- Joins a robot arm's upper tube to its elbow bearings.
- Datum: elbow axis and the arm's middle plane.
- Tube: Ø30 outside, Ø27 inside, running 30.5 behind the elbow axis and ending 20.7 short of it.
- Two flanged bearings, 17 × 30 × 7 with flange 32.5 × 1.5, outer faces at ±21. Their inner rings are clamped together on the axle.
- Forearm fork: ears inside at ±22; its web passes 20.5 from the axis.
- Ø80 rope discs begin at ±19, hollowed to Ø66.
- A Ø12 × 20 buffer ring on the fork must be stopped when its centre is 8 beyond the axis and 24.7 behind it.
- A 3.2 mm cable passes from the tube to the elbow; its flat 8-pin plug, about 3 mm thick, needs a Ø10 hole.
- Sideways push: 80 N at the hand, 505 beyond the axis, so 40 N·m there.
- Indoor use, 20 a year.

Wide bearing spacing matters most: 40.4 N·m over 35 mm is 1,150 N on each. So the round boss is 42 mm long and enters both discs' hollows, while the neck to the tube is only 24 mm thick and passes between the discs.

I mill it from 6061. The boss is Ø37, which clears the fork's web by 2 mm and leaves 3.5 mm round the bearings. The bore is 0.03 mm loose for bonding. One flange seats on its recess floor. The other recess is 0.6 mm deeper, so clamping the inner rings can't load the balls.

The neck's end face, 2 mm beyond the axis, stops the buffer ring. The 6.5 mm fillet beside it clears the ring's 6 mm radius.

A Ø26.8 spigot, 24 mm long, is bonded and pinned in the tube. Hollowed to Ø21, it sees 42,000/1,177 = 36 MPa away from the pin hole. The pin crosses the middle of the hollow and leaves 10.5 − 1.5 = 9 mm on either side, so the plug passes with its flat side to the pin. The cable leaves through a Ø10 hole.

CAD program (FreeCAD, mm):

```python
"""Elbow head."""

import FreeCAD as App
import Part
from FreeCAD import Vector
from math import acos, atan2, cos, radians, sin, sqrt

LINK = 350
GLUE = 0.2  # play on the diameter of a bonded spigot or socket
LEAD_IN = 0.4
B6903 = (17, 30, 7)
F6903 = (32.5, 1.5)
SLIP, FLOAT = 0.03, 0.6  # a bonded outer ring's play in its seat, and the room under a flange that must not bear
TIGHT = 0.02  # a pin is pressed into a hole reamed so much under its size
UPPER_D, TUBE_WALL = 30, 1.5
UPPER_LEAN = 5  # the upper tube passes behind the elbow axis
HEAD_U, HEAD_V = LINK * cos(radians(UPPER_LEAN)), LINK * sin(radians(UPPER_LEAN))
UPPER_END = 328
SPIGOT = 24
EYE_Z = 12
HEAD_Z = 21
HEAD_R = 18.5
NECK_TOP, NECK_KNEE, NECK_FILLET = 2, -30, 6.5  # the face of the head that the reach buffer meets
CABLE_WAY = 10
HEAD_WIRE = -5

DOWN = Vector(0, 0, -1)
PLUS_X = Vector(1, 0, 0)

UPPER_SPIGOT = UPPER_D - 2 * TUBE_WALL - GLUE
HEAD_END = HEAD_U - UPPER_END  # elbow axis to the tube's end


def tangent(a, ra, b, rb):
    """The ends of the line that touches two circles and has both on its left; radius 0 is a sharp corner."""
    way = b - a
    out = atan2(way.y, way.x) - acos((ra - rb) / way.Length)
    normal = Vector(cos(out), sin(out), 0)
    return a + normal * ra, b + normal * rb


def line(a, b):
    return Part.LineSegment(a, b).toShape()


def arc(centre, r, a, b):
    """The shorter arc from a to b."""
    middle = centre + ((a + b) * 0.5 - centre).normalize() * r
    return Part.Arc(a, middle, b).toShape()


def flanged_seat(size, flange, face, back):
    """The bore for two flanged bearings whose backs lie at +-back, and the recesses for their flanges. The near flange stops on its floor; the far one floats."""
    floors = {1: back - flange[1], -1: back - flange[1] - FLOAT}
    r = (size[1] + SLIP) / 2
    recesses = [Part.makeCylinder((flange[0] + 1) / 2, face - floor, Vector(0, 0, s * floor), Vector(0, 0, s)) for s, floor in floors.items()]
    bore = Part.makeCylinder(r, floors[1] + floors[-1], Vector(0, 0, -floors[-1]))
    lead_ins = [Part.makeCone(r - 0.1, r + LEAD_IN, LEAD_IN + 0.1, Vector(0, 0, s * (floor - LEAD_IN - 0.1)), Vector(0, 0, s)) for s, floor in floors.items()]
    return recesses + [bore] + lead_ins


foot, back = -HEAD_R, -HEAD_V - UPPER_D / 2 - 0.5

# Neck, with its fillet to the round head drawn into the profile
heel = Vector(foot, back, 0)
toe = Vector(foot + 6, back + 2, 0)
knee = Vector(NECK_TOP - 3, NECK_KNEE, 0)
top = Vector(NECK_TOP, 0, 0)
side = Vector(foot, 0, 0)
axis = Vector(0, 0, 0)

a, b = tangent(heel, 0, toe, 2)
c, d = tangent(toe, 2, knee, 3)
e, f = tangent(knee, 3, top, 0)
along = (f - e).normalize()
normal = Vector(along.y, -along.x, 0)
reach = normal.dot(top) + NECK_FILLET
hollow = normal * reach - along * sqrt((HEAD_R + NECK_FILLET) ** 2 - reach ** 2)
g = hollow - normal * NECK_FILLET
h = hollow * (HEAD_R / (HEAD_R + NECK_FILLET))

profile = Part.Wire([
    line(a, b),
    arc(toe, 2, b, c),
    line(c, d),
    arc(knee, 3, d, e),
    line(e, g),
    arc(hollow, NECK_FILLET, g, h),
    line(h, axis),
    line(axis, side),
    line(side, a),
])
neck = Part.Face(profile).extrude(Vector(0, 0, 2 * EYE_Z))
neck.translate(Vector(0, 0, -EYE_Z))

head = Part.makeCylinder(HEAD_R, 2 * HEAD_Z, Vector(0, 0, -HEAD_Z))

# A collar of the tube's size and the spigot that goes into the tube
shoulder = Vector(-HEAD_END, -HEAD_V, 0)
corners = [
    (0, foot),
    (UPPER_D / 2, foot),
    (UPPER_D / 2, -HEAD_END),
    (UPPER_SPIGOT / 2, -HEAD_END),
    (UPPER_SPIGOT / 2, -HEAD_END - SPIGOT + LEAD_IN),
    (UPPER_SPIGOT / 2 - LEAD_IN, -HEAD_END - SPIGOT),
    (0, -HEAD_END - SPIGOT),
]
section = Part.makePolygon([Vector(x, -HEAD_V + r, 0) for r, x in corners + corners[:1]])
plug = Part.Face(section).revolve(shoulder, PLUS_X, 360)

part = head.fuse(neck).fuse(plug)

holes = flanged_seat(B6903, F6903, HEAD_Z, HEAD_Z)
holes += [
    Part.makeCylinder(21 / 2, SPIGOT - 1, Vector(-HEAD_END - SPIGOT, -HEAD_V, 0), PLUS_X),
    Part.makeCylinder(CABLE_WAY / 2, HEAD_END + NECK_TOP + 2, Vector(-HEAD_END - 1, HEAD_WIRE - HEAD_V, 0), PLUS_X),
    Part.makeCylinder((3 - TIGHT) / 2, UPPER_SPIGOT + 2, Vector(-HEAD_END - SPIGOT / 2, -HEAD_V, UPPER_SPIGOT / 2 + 1), DOWN),
]
for hole in holes:
    part = part.cut(hole)

result = part
Part.show(result)
```
